The goods bay of a delivery robot is a smooth ABS liner, open to the front, with a loose spill tray on its level floor; this part keeps the tray from sliding out when the robot brakes, and holds back water that gets beneath the tray. From the body's upright axis, the tray's front is an arc of radius 173.5 at its rim, 22 mm up, and leans in by 3° below it, the liner's floor ends at radius 178, its side walls are about 261 mm apart there, and a curved door passes at radius 181. Tray and goods push forward with up to 30 N, guests lift the tray's load out over the front, and 3,000 are needed a year.

The liner leaves its mould toward the front, and a ridge across its floor would lock it on the core. The ridge is therefore a piece of its own, bonded in.

- **Material:** ABS like the floor it stands on, so solvent cement joins the two and seals the joint.
- **Section:** 3 mm thick and 8 high. It stops the tray and dams the floor, yet stays below the tray's own rim, so goods pass over it.
- **Place:** its inner face has radius 174.5, 1 mm in front of the tray's rim. At the lip's top edge, where the two meet, the gap is 1.7 mm. The outer face, at 177.5, stays on the floor and clear of the door.
- **Ends:** they follow the liner's side walls and rounded floor corners, to let no water run round them. They stop 0.45 mm short of each wall, for lip and liner may each be 0.4 mm out over this width. With a mere glue line of 0.05 mm a side, a lip could be 0.7 mm too long: it would have to bend to go in, and its middle would bow forward by about 0.6 mm, to radius 178.1, past the floor's edge. With 0.45 mm, a centred lip always goes in unbent and leaves 0.05 to 0.85 mm a side. Thin cement doesn't fill that, so the ends are sealed with thickened ABS cement.
- **Bond:** about 290 × 3 mm of foot carries 30 N at 0.03 MPa in shear. The tray pushes at the lip's top edge, 8 mm up, and so also pries at the foot, with 30 × 8 / (290 × 3² / 6) = 0.55 MPa. Even if only 60 mm at the middle took it all, that would be 2.7 MPa, which cemented ABS bears.
- **Process:** moulded, with the gate on the underside, where the glue hides it. The mould opens front to back: drawn upward, the 8 mm high faces would have no draft, while this way only the top and the foot have none, and they are at most 4.5 mm deep.

The part in CadQuery (millimetres):

```python
"""Bay lip. z runs up the body's axis from the ground, and y points to the front; the liner's floor lies at z = 592."""

import math
import cadquery as cq

BOND = 0.05  # glue line
DRAFT = 1
PLATE_T = 5
DRIVE_Z = 561
DRIVE_TOP = DRIVE_Z + PLATE_T
BAY_POST_H = 20
BAY_PLATE_T = 3
BAY_PLATE_Z = DRIVE_TOP + BAY_POST_H
LINER_Z = BAY_PLATE_Z + BAY_PLATE_T
LINER_W = 258
LINER_H = 284
LINER_BACK_Y = -145
LINER_WALL = 3
LINER_CORNER = 50
LINER_EDGE = 8
TRAY_R = 173.5
LIP_R, LIP_H = TRAY_R + 1, 8  # the lip keeps the tray in, and dams the liner's floor
LIP_PLAY = 0.4  # at each end, beside the glue line, for scatter in lip and liner; thickened cement fills it


def polar(radius, bearing):
    return radius * math.cos(math.radians(bearing)), radius * math.sin(math.radians(bearing))


def tan(degrees):
    return math.tan(math.radians(degrees))


def front_sector(inner, outer, arc, z, height):
    """A part of a ring, with its middle at the front."""
    start, end = 90 - arc / 2, 90 + arc / 2
    return (
        cq.Workplane("XY", origin=(0, 0, z))
        .moveTo(*polar(outer, start))
        .threePointArc((0, outer), polar(outer, end))
        .lineTo(*polar(inner, end))
        .threePointArc((0, inner), polar(inner, start))
        .close()
        .extrude(height)
    )


def liner_body(depth=0, play=0):
    """The bay, open to the front. It leans by its draft, so that the floor lies level. Play draws in the side walls alone."""
    length = 350
    grow = length * tan(DRAFT)
    return (
        cq.Workplane("XZ", origin=(0, length, LINER_H / 2))
        .rect(LINER_W + 2 * (grow - depth - play), LINER_H + 2 * (grow - depth))
        .extrude(length - depth, taper=DRAFT)
        .edges()
        .filter(lambda e: e.Center().y < length / 4 and abs(e.Center().z - LINER_H / 2) < 1)
        .fillet(LINER_CORNER - depth)
        .edges()
        .filter(lambda e: e.Center().y < length - 1 and abs(e.Center().z - LINER_H / 2) > 1)
        .fillet(LINER_EDGE - depth)
        .rotate((0, 0, 0), (1, 0, 0), DRAFT)
        .translate((0, LINER_BACK_Y, LINER_Z))
    )


lip = front_sector(LIP_R, LIP_R + LINER_WALL, 120, LINER_Z, LINER_WALL + LIP_H)
lip = lip.intersect(liner_body(LINER_WALL + BOND, LIP_PLAY))

result = lip
```
